A driven wheel in a pallet truck turns with this axle, between two ball bearings. Measured inward from the outer bearing's outside face, the stack is: bearing of 20 mm bore from 0 to 12 mm; wheel hub, bore 22, from 15 to 71; seal sleeve, bore 22, from 71 to 101; bevel gear, bore 17, from 101 to 123; bearing of 17 mm bore from 123 to 133. The hub has a 6 mm keyway and the gear a 5 mm one. The wheel carries up to 4.3 kN and gets 20 N m continuously, 50 N m at peak, in both directions. The axle goes in from the outer side, and sleeve, gear and inner bearing must be held without play. We need 600 a year.

Since the axle enters from outside, its diameters step down inward from one collar: 27 mm, then 21.97, then 17. An M6 thread in the inner end takes a screw that draws the whole stack against the collar. The axle ends 0.3 mm short of the bearing's face, and the step to 17 mm lies 1 mm inside the sleeve, so the screw clamps the parts and not the axle.

The wheel bends it most at its own keyway: 4,300 x 37/122 = 1,304 N, x 85 mm = 111 N m. On 880 mm³ that is 126 MPa, well within 42CrMo4.

The gear's key, 5 x 20 mm, is the tightest point: its flank in the gear bears 78 MPa at 20 N m and 196 at peak.

The piece is turned from both ends and the keyways are milled. Both journals and the wheel's seat are then ground in one holding, so they run true to each other. The journals, drawn at their nominal 20 and 17 mm, are ground to k5, so that the bearings' inner rings sit tight and don't creep. The grinding needs a 60° centre in each end; a flat end and a plain M6 hole would give it nothing true to turn on. So the mouth of the M6 hole is countersunk to 9 mm across, and the outer end has a centre hole 5.3 mm across. The countersink takes the first 3.5 mm of the thread, but an M6 x 16 screw through a 5 mm washer reaches 10.7 mm into the axle and still holds in 7.2.

The part in FreeCAD (millimetres):

```python
"""Axle. Its end screw draws bearing, crown gear, sleeve and wheel against the collar.

z runs along the axle toward its outer end; the outer bearing's outside face lies at z = 66.5.
"""

import FreeCAD as App
import Part
from FreeCAD import Vector

WHEEL_W = 56
BOX_HALF = 66.5
INNER_BEARING, OUTER_BEARING = (17, 22.8, 35, 10), (20, 27, 42, 12)  # 6003 and 6004: bore, inner ring, outside, width
SHOULDER_T = 2
ROOM_W = 40
SLEEVE = (22, 28, 30)
LIP_SEAL = (40, 7)
CROWN_BACK = ROOM_W / 2 + SHOULDER_T
GEAR_X = -BOX_HALF + INNER_BEARING[3] + CROWN_BACK
POCKET_XS = (GEAR_X + ROOM_W / 2 + LIP_SEAL[1], BOX_HALF - OUTER_BEARING[3])
HUB_X = GEAR_X + SLEEVE[2]
HUB_BORE = SLEEVE[0]
AXLE_END = BOX_HALF - 0.3
AXLE_SEAT_D = 21.97
AXLE_THREAD = 14
OUTER_CENTRE, INNER_CENTRE, CENTRE_DEPTH = (5.3, 2.5), (9, 5), 5.5  # 60° centres for grinding: mouth, drill; depth of the outer one
CROWN_KEY = (5, 20, 3, 2.3)
WHEEL_KEY = (6, 32, 3.5, 2.8)
AXLE_KEYS = [(CROWN_KEY, GEAR_X - CROWN_BACK / 2, INNER_BEARING[0]), (WHEEL_KEY, HUB_X + WHEEL_W / 2, HUB_BORE)]  # key, middle, shaft
PITCH = {3: 0.5, 4: 0.7, 5: 0.8, 6: 1, 8: 1.25}
LEAD_IN = 0.5


def half_section(points):
    """The section of a turned piece, as (radius, z)."""
    corners = [Vector(r, 0, z) for r, z in points]
    return Part.Face(Part.makePolygon(corners + corners[:1]))


def blind_threads(shape, places, m, depth):
    """Tapped holes into the faces at these places; the drill goes three pitches deeper."""
    for at, inward in places:
        shape = shape.cut(Part.makeCylinder(m / 2, depth, at, inward))
        shape = shape.cut(Part.makeCylinder((m - PITCH[m]) / 2, depth + 3 * PITCH[m], at, inward))
    return shape


def axle_profile(side):
    """From the outer (1) or the inner (-1) end of the axle to the top of its collar, as (radius, z)."""
    journal, seat, collar, c = (OUTER_BEARING if side > 0 else INNER_BEARING)[0] / 2, AXLE_SEAT_D / 2, OUTER_BEARING[1] / 2, LEAD_IN
    end = [(journal - c, side * AXLE_END), (journal, side * (AXLE_END - c))]
    if side > 0:
        return [*end, (journal, POCKET_XS[1]), (collar, POCKET_XS[1])]
    return [*end, (journal, GEAR_X + 1), (seat - c, GEAR_X + 1), (seat, GEAR_X + 1 + c), (seat, HUB_X + WHEEL_W), (collar, HUB_X + WHEEL_W)]


section = half_section([(0, AXLE_END), *axle_profile(1), *reversed(axle_profile(-1)), (0, -AXLE_END)])
axle = section.revolve(Vector(0, 0, 0), Vector(0, 0, 1), 360)

for (width, length, depth, _), z, d in AXLE_KEYS:
    x, r = d / 2 - depth, width / 2
    low, high = z - length / 2 + r, z + length / 2 - r
    slot = Part.Wire([
        Part.LineSegment(Vector(x, r, low), Vector(x, r, high)).toShape(),
        Part.Arc(Vector(x, r, high), Vector(x, 0, high + r), Vector(x, -r, high)).toShape(),
        Part.LineSegment(Vector(x, -r, high), Vector(x, -r, low)).toShape(),
        Part.Arc(Vector(x, -r, low), Vector(x, 0, low - r), Vector(x, r, low)).toShape(),
    ])
    axle = axle.cut(Part.Face(slot).extrude(Vector(width, 0, 0)))

axle = blind_threads(axle, [(Vector(0, 0, -AXLE_END), Vector(0, 0, 1))], 6, AXLE_THREAD)
axle = axle.cut(Part.makeCylinder(OUTER_CENTRE[1] / 2, CENTRE_DEPTH, Vector(0, 0, AXLE_END), Vector(0, 0, -1)))
for side, (mouth, drill) in ((1, OUTER_CENTRE), (-1, INNER_CENTRE)):
    axle = axle.cut(Part.makeCone(mouth / 2, drill / 2, (mouth - drill) / 2 * 3**0.5, Vector(0, 0, side * AXLE_END), Vector(0, 0, -side)))

result = axle
Part.show(result)
```
